- Holds the filter in a floor robot's dust bin. The owner takes it out to clean it and must not be able to put it back the wrong way round.
- Datum: the middle of the frame's rear face; depth forward, toward the dust.
- Filter: a pleated paper element 101 x 44 x 7.3 mm, with a sponge 3 mm thick in front of it.
- Bin: about 106 mm wide inside, with 51 mm between floor and cover.
- Behind: a 4 mm foam gasket, 102 x 46.8 mm outside and 8 mm less across its opening each way, glued to the frame and pressed against the bin's rear wall.
- In front: ribs at 49.5 to 54 mm off centre, on the lower part, and wedges at 22 to 34 mm off centre, at the top. From ribs to rear wall there are about 15 mm.
- Load: 1,000 Pa of suction, 5 N in all, plus about 20 N from the gasket.
- Tapped and brushed clean now and then. 60,000 a year.

Fitted backwards, the filter would leave its gasket on the dirty side, so the shape has to prevent it. Two tabs, 36 mm wide, stand forward from the top and bottom edges and make the frame 17 mm deep there. The right way round they pass between the wedges. Turned round they need 17 mm where the bin offers 15, and the frame doesn't go in.

I mould it in ABS. It is a tray 104.6 x 47.6 mm and 11.8 mm deep with 1.5 mm walls. Above a 1.4 mm base it has 10.4 mm for the 10.3 mm of paper and sponge.

The base is a grid of six openings, each about 31 x 19 mm, with 2 mm bars between them. With the gasket on, they leave roughly 3,300 mm² for the air, and the bars hold the paper against the suction. The gasket sits on the plain border round the grid and laps over the openings by up to 1.3 mm.

The model, in CadQuery:

```python
"""Filter frame."""

import cadquery as cq

DRAFT = 0.6
FILTER_D = 12
FILTER_W = 104.6
FILTER_H = 47.6
FILTER_KEY = (36, 5)


def plate(length, width, radius):
    return cq.Sketch().rect(length, width).vertices().fillet(radius)


def make_filter_frame():
    """A tray with a grid; its z runs forward from the grid. Turned round, its two tabs make it too deep to go in behind the bin's wedges."""
    cell_w, cell_h = (FILTER_W - 6) / 3, (FILTER_H - 6) / 2
    rim = cq.Workplane("XY", origin=(0, 0, FILTER_D - 0.2))

    tray = rim.placeSketch(plate(FILTER_W, FILTER_H, 1.5)).extrude(-(FILTER_D - 0.2), taper=DRAFT)
    pocket = rim.placeSketch(plate(FILTER_W - 3, FILTER_H - 3, 0.5)).extrude(-(FILTER_D - 0.2 - 1.4), taper=DRAFT)
    tabs = (
        rim.pushPoints([(0, -(FILTER_H - 1.5) / 2), (0, (FILTER_H - 1.5) / 2)])
        .rect(FILTER_KEY[0], 1.5)
        .extrude(FILTER_KEY[1] + 0.2, taper=1)
    )
    windows = (
        cq.Workplane("XY", origin=(0, 0, -1))
        .rarray(cell_w, cell_h, 3, 2)
        .rect(cell_w - 2, cell_h - 2)
        .extrude(3)
        .edges("|Z")
        .fillet(1)
    )
    return tray.cut(pocket).union(tabs).cut(windows)


result = make_filter_frame()
```
